This pin is the hinge of one arm of a seafood cracker and must hold two hardened steel cheeks together for good without clamping the arm between them. Starting at the front face, it passes a 1.2 mm cheek with a 4.5 mm hole, a 10.2 mm gap holding a 10 mm wide arm that turns on it in a 4.5 mm hole, and a 1.2 mm rear cheek with a 3.8 mm hole; the cheeks are flat for 4.3 mm from the holes' centres, and the tool lies on its rear, where no more than 1 mm may stand out. The arm loads it sideways with up to 1.76 kN, shared by the cheeks, it is washed in dishwashers, and 200,000 are fitted a year.

The unequal holes allow a shouldered rivet. Its 4.4 mm shoulder passes through the front cheek and the arm and seats on the inside of the rear cheek, so setting it can't close the gap. A 6.5 mm head holds the front.

It is cold-headed from stainless 304 wire, which resists rust and is ductile enough to be rolled over. The 3.7 mm tail stays solid for 1 mm beyond the shoulder, where it is sheared: 880 N / 10.75 mm² = 82 MPa. Beyond that a 2.7 mm bore leaves a thin tube, which rolls out to 5.5 mm and stands 0.5 mm proud. Rolling it takes about 4 kN, and the shoulder yields only at 6.8 kN.

Bending is the tightest case. Half the load on a 3.4 mm lever gives about 360 MPa in the shoulder, against a yield of about 450 MPa.

The part in CadQuery (millimetres):

```python
"""Rivet. As set, along Z, with the origin midway between the cheeks and the head at the front, toward +Z.
The shoulder seats on the rear cheek; the tail is solid where it is sheared, and only its hollow end is rolled over."""

import math

import cadquery as cq

ARM_D = 10
PIVOT_HOLE_D = 4.5
SHEET = 1.2
SIDE_PLAY = 0.2
INSIDE_Z = (ARM_D + SIDE_PLAY) / 2
CHEEK_Z = INSIDE_Z + SHEET
HEAD_D, HEAD_HEIGHT, HEAD_RIM, HEAD_EDGE_R = 6.5, 1.2, 0.9, 0.3
RIVET_PLAY = 0.1
TAIL_HOLE_D, TAIL_BORE, TAIL_SOLID = 3.8, 2.7, 1
CLINCH_D, CLINCH_HEIGHT, CLINCH_R = 5.5, 0.5, 0.4
SHOULDER_D = PIVOT_HOLE_D - RIVET_PLAY
TAIL_D = TAIL_HOLE_D - RIVET_PLAY

rim, floor, end = CHEEK_Z + HEAD_RIM, -INSIDE_Z - TAIL_SOLID, -CHEEK_Z - CLINCH_HEIGHT
crown = (0, CHEEK_Z + HEAD_HEIGHT)

# The domed head is centred on the axis
dome_rise = crown[1] - rim
dome_r = ((HEAD_D / 2) ** 2 + dome_rise**2) / (2 * dome_rise)
dome_mid = (HEAD_D / 4, crown[1] - dome_r + math.sqrt(dome_r**2 - (HEAD_D / 4) ** 2))

rivet = (
    cq.Workplane("XZ")
    .polyline([
        crown, (0, floor), (TAIL_BORE / 2, floor), (TAIL_BORE / 2, end), (CLINCH_D / 2, end),
        (CLINCH_D / 2, -CHEEK_Z), (TAIL_D / 2, -CHEEK_Z), (TAIL_D / 2, -INSIDE_Z),
        (SHOULDER_D / 2, -INSIDE_Z), (SHOULDER_D / 2, CHEEK_Z), (HEAD_D / 2, CHEEK_Z), (HEAD_D / 2, rim),
    ])
    .threePointArc(dome_mid, crown)
    .close()
    .revolve(360, (0, 0, 0), (0, 1, 0))
)
rivet = rivet.faces("%CYLINDER").edges(">Z").fillet(HEAD_EDGE_R)
rivet = rivet.faces("<Z").edges().fillet(CLINCH_R)

result = rivet
```
